A long splined shaft in a switch mechanism needs support near its middle. It is pushed in from one end, so it can't have a collar of its own there. Design the piece that gives it a running surface.

- Shaft: involute splines, module 1, 28 teeth, 20 degrees, 30 mm over the tips. A dimple for an M6 set screw marks the piece's place; lengths count from it.
- Bearing: a dry composite bush, 35 mm bore, from 7.5 to 23.5 mm.
- Room: 12 mm on the other side of the dimple, and 38 mm on the bush's side.
- Load: up to about 3 kN radially, while the shaft swings through 42 degrees, 10,000 times each way, and short blows of about 8 kN as it is stopped.
- Indoors, without lubrication.
- Quantity: 4,000 a year.

The journal has to be larger than the spline tips, and the 35 mm bush leaves just enough: with 30.4 mm at the roots of the splined bore, the wall is 2.3 mm. That is thin, but the shaft backs it along its whole length.

I turn the sleeve from C45 bar. The journal is 34.95 mm and 18 mm long, so it covers the bush fully; a blow of 8 kN over 35 x 16 mm is 14 MPa. Beside it stands a hub of 40 mm, 12 mm long, where there is enough wall for an M6 thread. The set screw stands in the shaft's dimple and only holds the sleeve in place along the shaft.

The bore is broached. The journal is then ground with the sleeve on a splined mandrel, so that it runs true to the splines and not merely to the turned blank. Blackening keeps the ground size.

The part in FreeCAD (millimetres):

```python
"""Journal sleeve. z starts at the hub's free end: the dimple lies at z = 6, and the bush from z = 13.5 to 29.5."""

import math
import FreeCAD as App
import Part
from FreeCAD import Vector


def polar(radius, angle):
    return Vector(radius * math.cos(math.radians(angle)), radius * math.sin(math.radians(angle)), 0)


RUN = 0.05  # off a shaft or pin that runs in a reamed hole or a bush
PLATE = 12
SPLINE_MODULE = 1
SPLINE_TEETH = 28
SPLINE_BORE = 26.5
SPLINE_ROOM = 0.2
HUB_SCREW_M = 6
HUB_SCREW_ANGLE = 90
MAIN_JOURNAL_D = 35
MAIN_JOURNAL_L = 18
HUB_R = 20
PRESSURE_ANGLE = 20


def stepped(*steps, edge=0.5):
    """A turned piece along z from (diameter, from, to) steps, in rising order."""
    cylinders = [Part.makeCylinder(diameter / 2, end - start, Vector(0, 0, start))
                 for diameter, start, end in steps]
    piece = cylinders[0].multiFuse(cylinders[1:]).removeSplitter()
    bottom, top = steps[0][1], steps[-1][2]
    # The outer edges of both ends
    rims = [e for e in piece.Edges if isinstance(e.Curve, Part.Circle)
            and min(abs(e.CenterOfMass.z - bottom), abs(e.CenterOfMass.z - top)) < 1e-4]
    return piece.makeChamfer(edge, rims)


JOURNAL_SLEEVE = [(2 * HUB_R, 0, PLATE), (MAIN_JOURNAL_D - RUN, PLATE, PLATE + MAIN_JOURNAL_L)]


def gear_outline(teeth, module, room=0):
    """Involute teeth, the first on +x. room: what a splined hole has more at roots and tips."""
    pitch = module * teeth / 2
    base = pitch * math.cos(math.radians(PRESSURE_ANGLE))
    root, tip = pitch - 1.25 * module + room, pitch + module - 0.02 + room

    def half_tooth(radius):
        here, there = math.acos(min(base / radius, 1)), math.radians(PRESSURE_ANGLE)
        return 90 / teeth + math.degrees(math.tan(there) - there - math.tan(here) + here)

    def flank(k, way):
        return [polar(radius, k * 360 / teeth + way * half_tooth(radius))
                for radius in (root + 0.25 * module, pitch, tip)]

    edges = []
    for k in range(teeth):
        rising, falling, following = flank(k, -1), flank(k, 1), flank(k + 1, -1)
        edges += [Part.Arc(*rising).toShape(),
                  Part.LineSegment(rising[2], falling[2]).toShape(),
                  Part.Arc(*falling[::-1]).toShape(),
                  Part.Arc(falling[0], polar(root, (k + 0.5) * 360 / teeth), following[0]).toShape()]
    return Part.Face(Part.Wire(edges))


blank = stepped(*JOURNAL_SLEEVE)

length = PLATE + MAIN_JOURNAL_L
bore = Part.makeCylinder(SPLINE_BORE / 2, length)
spline = gear_outline(SPLINE_TEETH, SPLINE_MODULE, SPLINE_ROOM).extrude(Vector(0, 0, length))
screw_hole = Part.makeCylinder(HUB_SCREW_M / 2, 2 * HUB_R, Vector(0, 0, PLATE / 2), polar(1, HUB_SCREW_ANGLE))
hub = blank.cut(bore).cut(spline).cut(screw_hole)

result = hub
Part.show(result)
```
